A 0.15 kg underwater lamp has to be held beside an upright plate so that the crew can aim it up or down by 35 degrees. The plate's face is 20 mm from the lamp's axis; it has an M4 clearance hole 39 mm behind the lamp's front and, 17 mm ahead of that, a curved slot for a second M4 screw; the lock nuts of both sit on the plate's far side. The lamp is 30 mm across from 14 mm behind its front back to 69 mm, with a 38 mm head before that and a cable fitting behind, 12 mm across at its end, back to 86 mm. A deck lies 29 mm below the lamp's axis, from 48 mm behind its front. Sea water and shocks of four times the lamp's weight are to be expected, and the yearly need is 80.

Only 5 mm lies between lamp and plate, and that shapes the part. It is milled from aluminium 6061-T6 and hard anodised: a ring round the rear of the lamp, with a flat foot reaching forward along the plate.

The foot is 4.7 mm thick, which leaves 0.3 mm to the lamp, so its two M4 screws are countersunk. They sit 17 mm apart, one in the plate's hole as the pivot and one in the slot. Their heads lie under the lamp, so the crew slackens the nuts on the plate's far side, and the lamp swings. If a screw turns with its nut, the lamp has to be drawn out of the ring so that a key can hold the head. The foot stops 8 mm short of the lamp's wider head.

The deck decides where the lamp is locked in the ring. With the lamp's front 39 mm ahead of the pivot, the cable fitting would meet the deck at about 31 degrees. Its rim would be 46 mm behind the pivot and 6 mm off the axis, so at 35 degrees it would be 46 sin 35 + 6 cos 35 = 31.3 mm below the pivot, 2.3 mm too low. So the lamp is locked 6 mm further forward, its front 45 mm ahead of the pivot and its head 8 mm from the foot. At 35 degrees the rim is then 40 sin 35 + 6 cos 35 = 27.9 mm below the pivot, and clears the deck by 1.1 mm. The ring holds the lamp from 54 to 66 mm behind its front, where it is still 30 mm across. Only the set screw keeps the lamp there, so the crew has to measure the 8 mm again whenever the lamp has been drawn out.

The ring is 12 mm long with a 30.1 mm bore. Its 4.45 mm wall hides a whole M4 x 4 set screw, opposite the plate, which locks the lamp. The shock load is just 0.15 x 9.81 x 4 = 6 N, so these sizes come from screws and room, not from stress.

CAD program (CadQuery, mm):

```python
"""Lamp mount. The lamp's axis is z, which points forward; the lamp is locked with its front at z = 6, to clear the deck; the plate's face is x = 20."""

from math import acos, atan2, cos, hypot, sin
import cadquery as cq

INSIDE = 190  # from the vehicle's middle to the plate's face
LAMP_X, LAMP_Y, LAMP_Z = 170, -272, 59
LAMP_PIVOTS = [(-233, LAMP_Z), (-231, 213)]
LAMP_ARC_R = 17
LAMP_BODY_D = 30
MOUNT_D, MOUNT_RING, MOUNT_FOOT, MOUNT_FOOT_T, MOUNT_FOOT_W = 39, (-60, -48), -16, 4.7, 14
CLEAR = {2: 2.4, 2.5: 2.9, 3: 3.4, 4: 4.5, 5: 5.5, 6: 6.6, 8: 9}
SUNK = {3: 6.72, 4: 8.96, 5: 11.2, 8: 17.92}  # ISO 10642 heads


def facing_back(x, z=0):
    """A workplane at x that faces -x, with its y along z."""
    return cq.Plane(origin=(x, 0, z), xDir=(0, -1, 0), normal=(-1, 0, 0))


MOUNT_X = INSIDE - LAMP_X
MOUNT_SCREWS = [(0, LAMP_Y - y) for y in (LAMP_PIVOTS[0][0], LAMP_PIVOTS[0][0] - LAMP_ARC_R)]
MOUNT_SET = facing_back(-MOUNT_D / 2, sum(MOUNT_RING) / 2)

corner = (MOUNT_X, MOUNT_FOOT_W / 2)
angle = atan2(corner[1], corner[0]) + acos(MOUNT_D / 2 / hypot(*corner))
tangent = (MOUNT_D / 2 * cos(angle), MOUNT_D / 2 * sin(angle))

ring = (
    cq.Workplane("XY", origin=(0, 0, MOUNT_RING[0]))
    .moveTo(*corner)
    .lineTo(*tangent)
    .threePointArc((-MOUNT_D / 2, 0), (tangent[0], -tangent[1]))
    .lineTo(corner[0], -corner[1])
    .close()
    .moveTo(0, 0)
    .circle(LAMP_BODY_D / 2 + 0.05)
    .extrude(MOUNT_RING[1] - MOUNT_RING[0])
)
foot = cq.Workplane("XY", origin=(MOUNT_X - MOUNT_FOOT_T, 0, MOUNT_RING[1])).box(
    MOUNT_FOOT_T, MOUNT_FOOT_W, MOUNT_FOOT - MOUNT_RING[1], centered=(False, True, False)
)

mount = (
    ring.union(foot)
    .copyWorkplane(cq.Workplane(facing_back(MOUNT_X - MOUNT_FOOT_T)))
    .pushPoints(MOUNT_SCREWS)
    .cskHole(CLEAR[4], SUNK[4], 90)
    .copyWorkplane(cq.Workplane(MOUNT_SET))
    .pushPoints([(0, 0)])
    .hole(4, 6)  # tapped M4
)

result = mount
```
